Design the temperature knob for a bench instrument; gloved hands turn it. Heights are from the panel's face.
- Shaft: 6 mm, D-shaped, 4.5 over the flat. It ends at 12.5; the flat starts at 5.5.
- The shaft's threaded bush and nut reach 2.5 high and 11.6 across.
- A collar on the panel, 20.6 outside and 18 inside, is 3 high. One quarter rises to 7 as the end stop, from 120° to 210° clockwise from the top, its end faces 0.65 inside those lines.
- The knob must stop there itself, after 270°, with its pointer on the end marks.
- Seen from the front, the pointer is 15° anticlockwise of the direction opposite the flat.
- A 0.25 film covers the panel outside a 21 mm circle. Scale marks start 14.4 from the axis.
- Turning takes up to 30 N mm; someone may push with 50 N.
- No play on the shaft. 1,500 a year.

A cup-shaped ABS moulding, cored from behind, covers the collar and keeps its skirt near 2 mm; the domed top thickens to 2.8 mm at its middle. It is 26.5 mm across at the foot, inside the scale marks, and 16.5 high for a gloved grip.

The D-shaped bore runs in a hub with a 1.2 mm slit. A steel spring ring round the hub closes it on the shaft, which takes up play that a plain moulded bore would leave.

Inside the skirt, in line with the pointer, a rib reaches in to a radius of 8.7 mm. It ends 3.8 mm above the panel, so it passes over the 3 mm collar and meets the raised quarter over 3.2 mm of height. The rib is 1.5 mm wide at its root, and draft thins it to about 1.3, so it touches the end faces as the pointer reaches the marks.

The knob runs 0.8 mm above the panel, so 0.55 above the film. A hard push lands its foot on the film, and the bore, 2 mm deeper than the shaft, leaves room for that. So does the hub: it ends 6.3 mm above the panel, 0.8 above the shoulder where the shaft's flat starts, and still clears the shoulder by 0.25 mm when the foot is down. A hub 0.5 mm longer would start only 0.3 above the shoulder, so it would land there first and the shaft would take the 50 N.

CAD program (build123d, mm):

```python
"""Knob. Its foot lies on z = 0, 0.8 above the panel's face. The flat of the shaft lies toward -y; a steel ring draws the split hub onto it."""

from functools import cache
from build123d import *

UP = (Align.CENTER, Align.CENTER, Align.MIN)
DOWN = (Align.CENTER, Align.CENTER, Align.MAX)
RIB_DRAFT = 0.5
OFF = -150
SCALE_END = 120
KEYED = -(OFF + SCALE_END) / 2  # the pointer trails the shaft, so that the scale lies in the middle of the potentiometer's 300 degrees
COLLAR_D = 20.6
COLLAR_T = 1.3
COLLAR_H = 3
STOP_RIB = 1.5
KNOB_D = 26.5
KNOB_TOP_D = 24
KNOB_H = 16.5
KNOB_WALL = 2
HUB_END = 5.5  # clears the shoulder of the shaft's flat when a push lands the foot on the film
HUB_WALL = 1.4
HUB_SLIT = (1.2, 6)
SHAFT_D = 6
SHAFT_FLAT = 4.5


@cache
def knob_outside():
    with BuildPart() as outside:
        with BuildSketch(Plane.XZ) as half:
            with BuildLine():
                side = Polyline((0, KNOB_H), (0, 0), (KNOB_D / 2, 0), (KNOB_TOP_D / 2, KNOB_H - 1))
                TangentArc(side @ 0, side @ 1, tangent=(1, 0))
            make_face()
            fillet(half.vertices().sort_by(Axis.X)[-2], 1.2)
        revolve()
        with Locations(Rot(Z=KEYED) * Location((0, KNOB_D / 4, KNOB_H), (-5, 0, 0))):  # the pointer line
            Box(1, KNOB_D / 2, 1.8, mode=Mode.SUBTRACT)
    return outside.part


ceiling = KNOB_H - KNOB_WALL - 0.8
with BuildSketch() as bore:  # grips the 6 mm D shaft
    Circle(SHAFT_D / 2 + 0.01)
    with Locations((0, SHAFT_D / 2 - SHAFT_FLAT - 0.01)):
        Rectangle(SHAFT_D, SHAFT_D, align=(Align.CENTER, Align.MAX), mode=Mode.SUBTRACT)
with BuildPart() as knob:
    add(knob_outside())
    Cone(KNOB_D / 2 - KNOB_WALL, KNOB_TOP_D / 2 - KNOB_WALL + 0.2, ceiling, align=UP, mode=Mode.SUBTRACT)
    with BuildSketch(Plane.XY.offset(ceiling)):  # hub and ribs
        add(offset(bore.sketch, HUB_WALL, mode=Mode.PRIVATE))
    extrude(amount=HUB_END - ceiling, taper=RIB_DRAFT)
    with Locations((0, 0, ceiling)):
        Box(KNOB_TOP_D - 2, 1.2, 2.5, align=DOWN)
    with BuildSketch(Plane.XY.offset(ceiling).rotated((0, 0, KEYED))):  # meets the stop on the fascia
        with Locations((0, KNOB_TOP_D / 2 - 0.3)):
            Rectangle(STOP_RIB, (KNOB_TOP_D - COLLAR_D) / 2 + COLLAR_T, align=(Align.CENTER, Align.MAX))
    extrude(amount=COLLAR_H - ceiling, taper=RIB_DRAFT)
    with BuildSketch(Plane.XY.offset(HUB_END)):
        add(bore.sketch)
    extrude(amount=ceiling - HUB_END, taper=RIB_DRAFT, mode=Mode.SUBTRACT)
    with BuildSketch(Plane.XY.offset(HUB_END)):
        Rectangle(HUB_SLIT[0], 2 * SHAFT_D)
    extrude(amount=HUB_SLIT[1], taper=RIB_DRAFT, mode=Mode.SUBTRACT)

result = knob.part
```
